A hollow-shaft gearbox hangs on a track's drive shaft. Your part keeps it from turning.

Datum is the shaft's axis at the gearbox face; x is forward and z up. The face has four M8 threads, 14 mm deep, on a 95 mm circle at 45° to x. The rotating hub is 45 mm in diameter and stands 3 mm proud. The reaction point is a steel eye, 45 mm outside and 36 mm long, parallel to the shaft at x = −133, z = −34. It runs from 24 mm behind the face to 12 mm in front, and will be welded to your part. A bearing cap's bolt heads begin 15 mm in front of the face.

Rated torque is 105 N m; a dropped brake gives 240 N m, either way. The place is wet and muddy. Make 400 a year.

The eye is √(133² + 34²) = 137 mm from the shaft, so the brake loads it with 240 / 0.137 = 1,750 N across the arm. A flat plate bends in its stiff direction here, so I laser cut it from 8 mm S235.

The head is a 119 mm disc, which puts 12 mm of steel outside the bolt circle. A 56 mm hole clears the turning hub by 5.5 mm all round. Four 9 mm holes take M8 bolts. Plate and bolt heads need about 13 mm of the 15 mm depth.

The arm tapers toward the eye, as the bending moment does. Where it leaves the disc it is 46 mm wide: 1,750 × 78 / (8 × 46² / 6) = 48 MPa. The eye's middle lies 10 mm behind the plate's, so the load also twists the arm with 1,750 × 0.010 = 17.5 N m. That adds about 20 MPa of shear; together they make √(48² + 3 × 20²) = 59 MPa, well below yield.

Its end is cut to a 45 mm arc, so the eye nests in it and locates itself in x and z for welding. Along its axis the arc doesn't hold it: a stop in the welding jig must keep it square, with 4 mm standing out in front of the plate.

The model, in FreeCAD:

```python
"""Torque arm. About the gearbox's shaft. The gearbox hangs on the drive shaft, and this only keeps it from turning; its end is cut to the eye. Drawn flat: x is forward, y is up and z runs through the plate."""

import math
import FreeCAD as App
import Part
from FreeCAD import Vector

Z = Vector(0, 0, 1)
CLEAR = {3: 3.4, 4: 4.5, 5: 5.5, 6: 6.6, 8: 9, 10: 11, 12: 13.5, 16: 16.5}  # clearance holes
WHEEL_Z = 154
SPROCKET_X = 478
GEARBOX_PCD = 95
TORQUE_EYE_X = 345
TORQUE_EYE_D = 45
TORQUE_ARM_T = 8
CROSS_TUBE_Z = 120


def ring_of(radius, count, start=0.0):
    return [polar(radius, start + 360 * k / count) for k in range(count)]


def polar(radius, degrees):
    return radius * math.cos(math.radians(degrees)), radius * math.sin(math.radians(degrees))


def gearbox_bolts():
    return ring_of(GEARBOX_PCD / 2, 4, 45)


eye = Vector(TORQUE_EYE_X - SPROCKET_X, CROSS_TUBE_Z - WHEEL_Z, 0)
side = Z.cross(eye).normalize()

# The disc's seam is turned into the arm, so its rim stays one face
disc = Part.makeCylinder(GEARBOX_PCD / 2 + 12, TORQUE_ARM_T)
disc.rotate(Vector(0, 0, 0), Z, math.degrees(math.atan2(eye.y, eye.x)))

corners = [side * 28, eye + side * 16, eye - side * 16, side * -28]
arm = Part.Face(Part.makePolygon(corners + corners[:1])).extrude(Z * TORQUE_ARM_T)
plate = disc.fuse(arm).removeSplitter()

holes = [
    Part.makeCylinder(TORQUE_EYE_D / 2, TORQUE_ARM_T + 2, eye - Z),
    Part.makeCylinder(56 / 2, TORQUE_ARM_T + 2, Vector(0, 0, -1)),
]
for x, y in gearbox_bolts():
    holes.append(Part.makeCylinder(CLEAR[8] / 2, TORQUE_ARM_T + 2, Vector(x, y, -1)))

result = plate.cut(holes)
Part.show(result)
```
